- Bearing block for the free end of a vacuum's brush roller. The owner pulls it off by hand to remove hair.
- Measured along the roller's axis, away from the roller, from the inner face of the suction chamber's end wall; millimetres.
- The roller's journal, 4.9 diameter, ends at 5.9. Its 11 mm collar ends at 0.5.
- A bronze bush, 5 × 9 × 5 long, must sit in the block and stay there when the block is pulled off.
- The block drops into a slot 14.6 wide at its mouth, which narrows to 14.2 at its roof, 7 above the axis. It is held from below 7 under the axis, and has a wall at 7.6. It must not turn.
- Speed 1,300 rpm; up to 10 N sideways when the roller jams near this end.
- Hair must not get through to the outside.
- 200,000 robots a year, one each.

The slot can stop the block turning if the block is square, so no key is needed. It measures 14 by 14 mm, which leaves 0.2 mm of play in width at the slot's narrow end, and its corners are rounded at 2.5 mm for easy refitting.

Acetal is chosen because the roller's collar may rub on the open face, and because it is tough enough for a part that is handled. It is moulded in one simple pull along the axis.

The block runs from 0.8 to 7.5 mm, so it clears the collar by 0.3 mm and the outer wall by 0.1 mm. The bush is pressed into an 8.92 mm bore exactly 5 mm deep, with about 2.5 mm of plastic round it.

Behind the bush a smaller recess of 5.6 mm gives the journal's tip 0.4 mm of room. The last 1.2 mm is closed, so hair that creeps along the journal goes no further.

CAD program (build123d, mm):

```python
"""Roller end cap."""

from build123d import *

ORIGIN = (0, 0)
DRAFT = 0.7
PIN_DRAFT = 0.55
GRIP = 0.08
CAP_W = 14
CAP_L = 7.5


def rect(x0, x1, y0, y1, r=0):
    with BuildSketch() as outline:
        with Locations(((x0 + x1) / 2, (y0 + y1) / 2)):
            RectangleRounded(abs(x1 - x0), abs(y1 - y0), r) if r else Rectangle(abs(x1 - x0), abs(y1 - y0))
    return outline.sketch


def rects(width, height, *points, r=0):
    return [rect(x - width / 2, x + width / 2, y - height / 2, y + height / 2, r) for x, y in points]


def discs(d, *points):
    with BuildSketch() as outline:
        with Locations(*points or [ORIGIN]):
            Circle(d / 2)
    return outline.sketch


def drafted(outlines, z0, z1, draft=DRAFT):
    """The solids that outlines give from z0 to z1, narrowing away from z0."""
    solids = []
    for face in (f for outline in (outlines if isinstance(outlines, list) else [outlines]) for f in outline.faces()):
        solid = Solid.extrude(Pos(0, 0, z0) * face, (0, 0, z1 - z0))
        flanks = [f for f in solid.faces() if abs(f.normal_at().Z) < 0.5]
        solids.append(solid.draft(flanks, Plane((0, 0, z0), z_dir=(0, 0, z1 - z0)), draft) if draft else solid)
    return solids


def pad(outlines, z0, z1, draft=DRAFT):
    add(drafted(outlines, z0, z1, draft))


def pocket(outlines, z0, z1, draft=DRAFT):
    add(drafted(outlines, z0, z1, draft), mode=Mode.SUBTRACT)


def holes(d, points, z0, z1):
    """Cored holes that open at z0; deep ones have draft."""
    pocket(discs(d, *points), z0, z1, PIN_DRAFT if abs(z1 - z0) > 4 else 0)


with BuildPart() as cap:
    pad(rects(CAP_W, CAP_W, ORIGIN, r=2.5), 0.8, CAP_L, PIN_DRAFT)
    pocket(discs(9 - GRIP), 0.8, 5.8, 0)
    holes(5.6, [ORIGIN], 5.8, CAP_L - 1.2)

result = cap.part
```
